Front half of a two-piece piston for a 40 mm bore, 5,000 a year, at up to 10 bar. Its front face is the datum. There the shoulder of a 12 mm rod bears on it, and the rod's 8 mm stub passes through, sealed by an O-ring 8 x 1.5 mm. The piston carries two lip seals, 40 x 32 x 3 mm, back to back, with an acetal guide ring between them, 36.9 mm inside and 2.4 mm wide, which has 0.03 mm of play a side in the bore. A cover stands on the piston at 4.5 mm and closes the rear seal's groove with a flange at 12 mm. A ring magnet, 30 x 20 x 4 mm, lies between the two. The nut behind clamps with 5.9 kN, and the stops add 2.8 kN at the rod's shoulder. The front end enters a cap recess 35.6 mm across and 1.3 mm deep.

All the features are round and share one axis, so it is turned from 6061-T6 bar, with grooves and bores in one chucking. The rod's shoulder bears on about 54 mm²; 5.9 + 2.8 kN make 160 MPa there, below the alloy's yield of some 270 MPa.

The front flange is 35 mm across and 1.5 mm thick. It fits the cap's recess and is thicker than the recess is deep, so the cap cannot reach the seal. The land between the seals is 39.4 mm across. That keeps it 0.3 mm off the bore while the guide ring has 0.03 mm, so the metal needs no coating.

The magnet's seat is 30.3 mm across, which leaves a 0.85 mm wall under the rear seal. The piston ends at 11.9 mm, 0.1 mm short of the cover's flange, so the clamp force goes through the seat at 4.5 mm and not through that wall.

The model, in CadQuery:

```python
"""Piston."""

import cadquery as cq

BORE = 40  # H8, honed to Ra 0.4
STROKE = 30
LENGTH = 45.5 + STROKE  # over the caps
EDGE = 0.3  # edge break and small lead-in
GLAND_DEPTH, GLAND_W = 1.2, 2.1  # 20% squeeze, 70% fill
SEAT_AT = 13.5
BUFFER_T = 2.5
STOP_AT = SEAT_AT + BUFFER_T
PISTON_L = LENGTH - STROKE - 2 * STOP_AT  # with its cover
LAND_D = BORE - 0.6  # backs the seals' heels; the guide ring keeps it off the bore
FLANGE_D, FLANGE_T = 35, 1.5  # thicker than the cap's recess is deep, so that the seals never reach a spigot
CUP_ID, CUP_L = 32, 3  # lip seals
CUP_GROOVE_W = CUP_L + 0.2
LAND_FROM = FLANGE_T + CUP_GROOVE_W
LAND_TO = PISTON_L - LAND_FROM
GUIDE_GROOVE_D, GUIDE_GROOVE_W = 36.9, 2.5  # for a stock guide ring of the 2.5 x 1.55 section
GUIDE_FROM = (PISTON_L - GUIDE_GROOVE_W) / 2
GUIDE_TO = GUIDE_FROM + GUIDE_GROOVE_W
MAGNET_OD = 30
MAGNET_AT = 4.5
MAGNET_PLAY = 0.3
COVER_GAP = 0.1  # under the cover's flange, so that only its hub is clamped
MAGNET_SEAT_D = MAGNET_OD + MAGNET_PLAY
PISTON_BODY_L = PISTON_L - FLANGE_T - COVER_GAP
STUB_D = 8


def half_section(*corners):
    """Half of a round piece's section, from its corners as (diameter, z)."""
    return cq.Workplane("XZ").polyline([(d / 2, z) for d, z in corners]).close()


def rims(part, *circles):
    """The circular edges at these (diameter, z)."""
    return part.edges("%CIRCLE").filter(
        lambda edge: any(abs(2 * edge.radius() - d) < 1e-3 and abs(edge.Center().z - z) < 1e-3 for d, z in circles))


# Flange, front seal groove, land with the guide ring's groove, rear seal seat
piston = half_section(
    (0, 0), (FLANGE_D, 0), (FLANGE_D, FLANGE_T), (CUP_ID, FLANGE_T), (CUP_ID, LAND_FROM), (LAND_D, LAND_FROM),
    (LAND_D, GUIDE_FROM), (GUIDE_GROOVE_D, GUIDE_FROM), (GUIDE_GROOVE_D, GUIDE_TO), (LAND_D, GUIDE_TO),
    (LAND_D, LAND_TO), (CUP_ID, LAND_TO), (CUP_ID, PISTON_BODY_L), (0, PISTON_BODY_L),
).revolve(360, (0, 0), (0, 1))

# Magnet seat, O-ring gland and the hole for the rod
piston = (
    piston.copyWorkplane(cq.Workplane("XY", origin=(0, 0, MAGNET_AT)))
    .circle(MAGNET_SEAT_D / 2)
    .cutBlind(PISTON_L)
    .pushPoints([(0, 0)])
    .cboreHole(STUB_D, STUB_D + 2 * GLAND_DEPTH, GLAND_W)
)
piston = rims(
    piston, (FLANGE_D, 0), (STUB_D, 0), (CUP_ID, PISTON_BODY_L), (STUB_D + 2 * GLAND_DEPTH, MAGNET_AT)
).chamfer(EDGE)

result = piston
```
